Limit and home switches must be clamped anywhere along a stage 440 mm long, and this part carries them. It lies on the stage's steel flank, a flat band that reaches from 6 mm below to 6.5 mm above a line of M2.5 threads. The threads sit 20, 220 and 420 mm from one end, and their button screws have heads 4.7 mm across and 1.4 mm high. The switches come with nut plates 6.6 mm wide and 3 mm thick, which must slide past those heads. A steel blade on the carriage passes 11.5 mm out from the flank. The switches are light, and the hall is dry. We need 3,000 a year.

A C-channel lets a nut plate slide and clamp at any point, and an extrusion in 6063-T6 gives that section over the whole 440 mm. It is sawn and drilled.

The slot is 5 mm wide, so the 4.7 mm screw heads pass through it to the back wall. Inside, the channel is 7.1 mm high and 4.6 mm deep. Above a 1.4 mm head that leaves 3.2 mm, enough for the 3 mm nut plates. Walls and lips are 1.2 mm.

Outside it is 9.5 mm high, within the flat band, and 7 mm deep, which leaves 4.5 mm to the passing blade. There are five holes at 100 mm pitch, of which the three screws use the first, third and fifth.

CAD program (OpenSCAD, mm):

```openscad
// Switch rail.

$fn = 96;
eps = 0.01;

CLEARANCE = 2.9;  // M2.5
RAIL_L = 440;
FLANK_FIRST = 20;
SWITCH_H = 9.5;
SWITCH_W = 7;
SWITCH_T = 1.2;
SWITCH_SLOT = 5;
SWITCH_PITCH = 100;

// A C-channel for the nut plates of the user's limit and home switches; its back is at y = 0.
module switch_section() {
    half = [
        [0, SWITCH_H / 2],
        [-SWITCH_W, SWITCH_H / 2],
        [-SWITCH_W, SWITCH_SLOT / 2],
        [SWITCH_T - SWITCH_W, SWITCH_SLOT / 2],
        [SWITCH_T - SWITCH_W, SWITCH_H / 2 - SWITCH_T],
        [-SWITCH_T, SWITCH_H / 2 - SWITCH_T]
    ];
    polygon(concat(half, [for (i = [len(half) - 1:-1:0]) [half[i][0], -half[i][1]]]));
}

module rail() {
    difference() {
        rotate([90, 0, 90])
            linear_extrude(height = RAIL_L)
                switch_section();
        for (x = [FLANK_FIRST:SWITCH_PITCH:RAIL_L])
            translate([x, eps, 0])
                rotate([90, 0, 0])
                    cylinder(h = SWITCH_T + 2 * eps, r = CLEARANCE / 2);
    }
}

rail();
```
